A valve drive moves 76 mm inside a closed housing. We want a small part that rides on it, works a switch at each end and can be seen from outside.

It stands on the end of a hardened roller pin, square to the motion; that end face is the datum. The pin has an M6 thread, 12 deep. Going outward, the part passes a plastic ring with an 8.5 mm bore, up to 3 mm from the datum, then a wall with a slot 10 mm wide, from 3.1 to 7.1. Two lever switches have rollers 4.8 mm across and 3 wide, centred at 14.3. To switch, a roller's centre must be pushed from 6.0 to 8.4 mm off the part's axis. A lid with a viewing slot lies at 40.1.

It is fitted from outside after the wall is on. Forces are a few newtons, in room air up to 60 °C. 300 a year.

The narrow ring sets the shank and the switches set the rest. An 8 mm shank passes the 8.5 mm bore and has 1 mm each side in the slot. It would push a switch roller only 0.4 mm of the 2.4 needed, so a 12 mm collar does that work: 6 + 2.4 = 8.4 mm from axis to roller centre. The collar spans 11.6 to 17.1 mm, wider than the 3 mm roller on both sides, and lies wholly outside the wall. Being round, it works at any angle, so the thread can stop where it likes.

The shank ends at 38 mm, 2.1 mm under the lid, where it shows in the viewing slot.

An M6 stud, 8 mm long with a relief at the shoulder, screws into the pin. A 3 mm hexagon socket in the outer end is reached from outside. It is a plain turning job, so I use free-cutting 303, which needs no plating.

The model, in FreeCAD:

```python
"""Flag."""

import math

import FreeCAD as App
import Part
from FreeCAD import Vector

G18 = 9.73  # outside diameter of a 1/8 pipe thread; this part has none
PITCH = {2: 0.4, 3: 0.5, 4: 0.7, 5: 0.8, 6: 1, 8: 1.25, 10: 1, G18: 0.907}
FLAG_D = 8
FLAG_L = 38
FLAG_STUD = 8
FLAG_KEY = 3
DOG_D, DOG_AT, DOG_L = 12, 11.6, 5.5


def stud_outline(size, shoulder, tip):
    """(z, r) along a threaded end, from the relief at its shoulder to its chamfered tip."""
    step, root = PITCH[size] * (1 if tip > shoulder else -1), size / 2 - 0.75 * PITCH[size]
    return [(shoulder, root), (shoulder + 2 * step, root), (shoulder + 2 * step, size / 2), (tip - 0.75 * step, size / 2), (tip, root)]


def hex_socket(key, depth):
    r = key / 2 / math.cos(math.radians(30))
    corners = [Vector(r * math.cos(math.radians(a)), r * math.sin(math.radians(a)), 0) for a in range(0, 360, 60)]
    return Part.Face(Part.makePolygon(corners + corners[:1])).extrude(Vector(0, 0, -depth))


def turned(outline):
    """A solid of revolution about z from its (z, r) outline."""
    points = [Vector(0, 0, outline[0][0])] + [Vector(r, 0, z) for z, r in outline] + [Vector(0, 0, outline[-1][0])]
    profile = Part.Face(Part.makePolygon(points + points[:1]))
    return profile.revolve(Vector(0, 0, 0), Vector(0, 0, 1), 360)


def flag_outline():
    r, dog = FLAG_D / 2, DOG_D / 2
    return stud_outline(6, 0, -FLAG_STUD)[::-1] + [(0, r), (DOG_AT, r), (DOG_AT, dog), (DOG_AT + DOG_L, dog), (DOG_AT + DOG_L, r), (FLAG_L, r)]


flag = turned(flag_outline())
flag = flag.cut(Part.makeCylinder(FLAG_KEY / 2 + 0.05, FLAG_KEY + 2, Vector(0, 0, FLAG_L - FLAG_KEY - 2)))
flag = flag.cut(hex_socket(FLAG_KEY, FLAG_KEY).translated(Vector(0, 0, FLAG_L)))

result = flag
Part.show(result)
```
